- Carries two driven wheels and one gear under a small solar toy. Positions are along the axle from its middle, in mm.
- Wheels: centred at ±26.5, bores 1.98, tight from 2.7 inboard to 3.5 outboard of each wheel's middle.
- Gear: 5 long, centred at -5.5, bore 2.14 (at least 2.08). It is pressed on from the negative end and needs a positive stop.
- Bearings: plastic hooks with a round surface 2.2 in diameter, from 30.2 to 31.9 on both sides.
- Retaining plates stand behind the axle from 32.15 to 33.65 on both sides.
- Loads: 50 N at each hook, with the wheels on the ground; 0.03 N m between gear and wheels when a child pushes the toy.
- Handled by children, dry use.
- 50,000 a year.

Bending sets the material. The hooks load the axle 4.55 mm outside the wheels' middles, so a 2 mm rod sees 50 x 4.55 / 0.785 = 290 MPa. Hard-drawn C45 wire takes that.

The gear needs a seat larger than the wheel's knurl it must pass, and a stop. Turning the whole rod down from 3.6 mm would waste most of the steel. Upsetting the wire in two blows gives both: a seat of 2.2 mm and a collar 3.6 mm in diameter and 0.8 mm wide, against which the gear ends up in place.

Fine straight knurls carry the torque. Those under the wheels are 4 mm long and 2.06 mm over the crests, 0.08 mm tight in the wheels and still clear of the gear's bore. At 68 mm the axle reaches just past the retaining plates. The ends are pointed to lead the parts on, and nickel plating keeps off rust from handling.

The model, in FreeCAD:

```python
"""Rear axle. Hard-drawn wire."""

import FreeCAD as App
import Part
from FreeCAD import Vector

LEAD = 0.3  # lead-in chamfer
TRACK = 53
AXLE_D, AXLE_L = 2, 68
KNURL_L = 4
KNURL_D = 2.06
GEAR_SEAT_D, STOP_D, STOP_L = 2.2, 3.6, 0.8  # the gear's seat, whose bore clears those knurls, and the collar that stops it
GEAR_X = -5.5  # the gear's middle
GEAR_HUB_L = 5
SIDES = (1, -1)


def turned(*points):
    """A round solid about z from its half section (r, z)."""
    outline = [Vector(r, 0, z) for r, z in points]
    face = Part.Face(Part.makePolygon(outline + outline[:1]))
    return face.revolve(Vector(0, 0, 0), Vector(0, 0, 1), 360)


def axle_blank():
    """Half section (r, z) of the headed wire: pointed ends, and the gear's seat and collar upset near its middle."""
    r, seat, collar, end = AXLE_D / 2, GEAR_SEAT_D / 2, STOP_D / 2, AXLE_L / 2
    start, stop = GEAR_X - GEAR_HUB_L / 2, GEAR_X + GEAR_HUB_L / 2
    return [(0, -end), (r - LEAD, -end), (r, LEAD - end), (r, start), (seat, start + LEAD), (seat, stop), (collar, stop),
            (collar, stop + STOP_L), (r, stop + STOP_L), (r, end - LEAD), (r - LEAD, end), (0, end)]


axle = turned(*axle_blank())
# The straight knurls under the wheels are drawn as plain bands; the third is on the gear's seat, drawn plain in the blank
knurls = [Part.makeCylinder(KNURL_D / 2, KNURL_L, Vector(0, 0, side * TRACK / 2 - KNURL_L / 2)) for side in SIDES]
axle = axle.fuse(knurls).removeSplitter()

result = axle
Part.show(result)
```
